The electronics of a 4000 A transfer switch are fitted out on a bench and go into the control bay as one unit. Design their carrier. Heights are from the floor in mm, x from the carrier's middle, seen from the front.

- It hangs on two steel rails with M6 threads at x ±238, heights 471 and 1487.
- Three DIN rails at 1400, 1600 and 1840, M5 at x ±170. The 1600 one holds three 2.4 kg supplies.
- Two upright wiring ducts at x ±205, M5 at 600 and 1800.
- Board supports, M4: x 0, ±144 at 1136 and 1264; ±11, ±139 at 986 and 1074; 0, ±124 at 736 and 864.
- Harness ties: 1970 (x -18, 35, 88), 1730 (-155, -35, 85), 1280 (-238), 960 (80), 920 (-40), 700 (50). The wires run upright at 1280 and sideways at the others.

All this weighs about 10 kg. The bay's front opening is 523 wide. Indoor air, 0 to 40 °C. We need 40 a year.

Some fifty holes in one flat face, 40 times a year, suit laser cutting and folding. The sheet is galvanised, which is enough indoors, and with no paint the threads need no masking.

It is 3 mm thick, so an M5 screw finds 3 / 0.8 = 3.75 turns and an M4 stud 4.3. That holds these light devices without nuts behind the plate.

The plate is 520 wide, which leaves 3 mm in the opening. It runs from 420 to 2020, about 50 mm past the lowest screws and the highest ties. Its top 533 mm stands free above the upper screws and carries the supplies, so all four edges are folded 22 mm deep. The folds point forward and leave the back flat on the rails. The corners are notched so that the folds don't meet.

The four fixing holes are 6.6 mm. Each harness tie passes through two 4.5 mm holes, 12 mm apart.

The part in build123d (millimetres):

```python
"""Mounting plate. Drawn as seen from behind, so x runs the other way: its flanges point to the door."""

import math
from build123d import *

BEND_R = 3  # inside; one thickness in thicker sheet
SKIN_T = 2
FRAME_T = 3
CLEAR = {4: 4.5, 5: 5.5, 6: 6.6, 8: 9, 10: 11, 16: 17.5}  # clearance holes by thread
RAIL_H = 50
BREAKER_ZS = (1727, 711)
CRADLE_BOTTOM = -215
SHELF_ZS = [z + CRADLE_BOTTOM for z in BREAKER_ZS]
SIDE_RAIL_ZS = [z - RAIL_H / 2 for z in SHELF_ZS]
STACK_Z = 1134
PLATE_W = 520
PLATE_Z = (420, 2020)
PLATE_FLANGE = 22
PLATE_SCREW = 238
DIN_SCREW = 170
DIN_ZS = FUSE_Z, SUPPLY_Z, STRIP_Z = 1840, 1600, 1400
FEEDER_XS = (-120, 0, 120)  # source 1, source 2 and load: each has a supply and a fuse holder
MODULE_W = 53
HOLDER_XS = (-MODULE_W, 0, MODULE_W)
DUCT_X = 205
DUCT_Z = 1200
DUCT_SCREW = 600
BOARD_INSET = 6
BOARD_SPAN = 150
SENSE_SIZE, SENSE_AT = (300, 140), (0, 1200)
CONTROLLER_SIZE, CONTROLLERS = (140, 100), ((-75, 1030), (75, 1030))
INTERFACE_SIZE, INTERFACE_AT = (260, 140), (0, 800)
BRIDGE_HOLE, BRIDGE_PITCH = 4.5, 12  # a cable tie passes through a pair of holes
PARTITION_TIES = MAINS_TIE, SIGNAL_TIE, PANEL_TIE, GATE_TIE, FAN_TIE = (470, 1970), (220, 2160), (160, 1400), (220, STACK_Z), (220, 300)
INLET_Z = MAINS_TIE[1]
INLET_TIE_X = 35
FUSED_Z = 1730
FUSED_TIE_X = -35
BOND_TIE = (-238, 1280)
BUS_TIES = ((-40, 920), (80, 960), (50, 700))  # under the controllers and the interface board
CUT = Mode.SUBTRACT


def plane_at(axis, at):
    return {"x": Plane.YZ.offset(at), "y": Plane.XZ.offset(-at), "z": Plane.XY.offset(at)}[axis]


def pull(sketch, axis, start, end, mode):
    extrude(sketch, amount=end - start, dir=tuple(float(axis == a) for a in "xyz"), mode=mode)


def bosses(axis, start, end, d, at=((0, 0),), mode=Mode.ADD):
    with BuildSketch(plane_at(axis, start)) as sketch:
        with Locations(*at):
            Circle(d / 2)
    pull(sketch.sketch, axis, start, end, mode)


def holes(axis, start, end, d, at=((0, 0),)):
    bosses(axis, start, end, d, at, CUT)


def bridges(axis, start, end, at, across):
    """Pairs of holes for cable ties, side by side along the sketch's first (0) or second (1) axis."""
    holes(axis, start, end, BRIDGE_HOLE, [p for middle in at for p in grid((BRIDGE_PITCH, BRIDGE_PITCH), (2 - across, 1 + across), middle)])


def folded(axis, start, end, path, t, r=None, centred=False):
    """Sheet or bar bent along a path. The metal lies to the left of the path, or astride it if centred."""
    r = r or max(t, BEND_R)
    points = [Vector(*p) for p in path]
    ways = [(b - a).normalized() for a, b in zip(points, points[1:])]
    lefts = [Vector(-w.Y, w.X) for w in ways]
    mitres = [lefts[0], *((a + b) / (1 + a.dot(b)) for a, b in zip(lefts, lefts[1:])), lefts[-1]]
    right = [p - m * (t / 2 * centred) for p, m in zip(points, mitres)]
    left = [p + m * t for p, m in zip(right, mitres)]
    with BuildSketch(plane_at(axis, start)) as sketch:
        Polygon(*right, *left[::-1], align=None)
        for k, (a, b) in enumerate(zip(ways, ways[1:]), 1):
            inside, outside = (left[k], right[k]) if a.cross(b).Z > 0 else (right[k], left[k])
            fillet(sketch.vertices().sort_by_distance(inside)[0], r)
            fillet(sketch.vertices().sort_by_distance(outside)[0], r + t)
    pull(sketch.sketch, axis, start, end, Mode.ADD)


def pan(xs, zs, depth, t=SKIN_T, left_depth=None, right_depth=None):
    """A sheet with its face on y = 0 and four flanges folded toward +y; the corners are notched."""
    (x0, x1), (z0, z1), bend = xs, zs, BEND_R + t
    folded("z", z0 + bend, z1 - bend, [(x0, left_depth or depth), (x0, 0), (x1, 0), (x1, right_depth or depth)], t)
    folded("x", x0 + bend, x1 - bend, [(depth, z1), (0, z1), (0, z0), (depth, z0)], t)


def about(size, middle=0):
    return middle - size / 2, middle + size / 2


def grid(pitch, count, middle=(0, 0)):
    return [(middle[0] + (i - (count[0] - 1) / 2) * pitch[0], middle[1] + (j - (count[1] - 1) / 2) * pitch[1]) for i in range(count[0]) for j in range(count[1])]


def grown(size, by):
    return size[0] + by, size[1] + by


def control_boards():
    return [("Sense board", SENSE_SIZE, SENSE_AT), *[("Controller board", CONTROLLER_SIZE, at) for at in CONTROLLERS], ("Interface board", INTERFACE_SIZE, INTERFACE_AT)]


def board_posts(size, middle=(0, 0)):
    w, h = grown(size, -2 * BOARD_INSET)
    spans = math.ceil(w / BOARD_SPAN)
    return grid((w / spans, h), (spans + 1, 2), middle)


def din_screws():
    return [(x, z) for z in DIN_ZS for x in about(2 * DIN_SCREW)]


def wire_duct_screws():
    return grid((2 * DUCT_X, 2 * DUCT_SCREW), (2, 2), (0, DUCT_Z))


with BuildPart() as plate:
    pan(about(PLATE_W), PLATE_Z, PLATE_FLANGE, FRAME_T)
    holes("y", 0, FRAME_T, CLEAR[6], [(x, z) for x in about(2 * PLATE_SCREW) for z in SIDE_RAIL_ZS])
    holes("y", 0, FRAME_T, 5, din_screws() + wire_duct_screws())
    holes("y", 0, FRAME_T, 4, [p for _, size, at in control_boards() for p in board_posts(size, at)])
    bridges("y", 0, FRAME_T, [(-x - dx, z) for xs, dx, z in ((HOLDER_XS, INLET_TIE_X, INLET_Z), (FEEDER_XS, FUSED_TIE_X, FUSED_Z)) for x in xs] + [(-x, z) for x, z in BUS_TIES], 1)
    bridges("y", 0, FRAME_T, [(-BOND_TIE[0], BOND_TIE[1])], 0)

result = plate.part
```
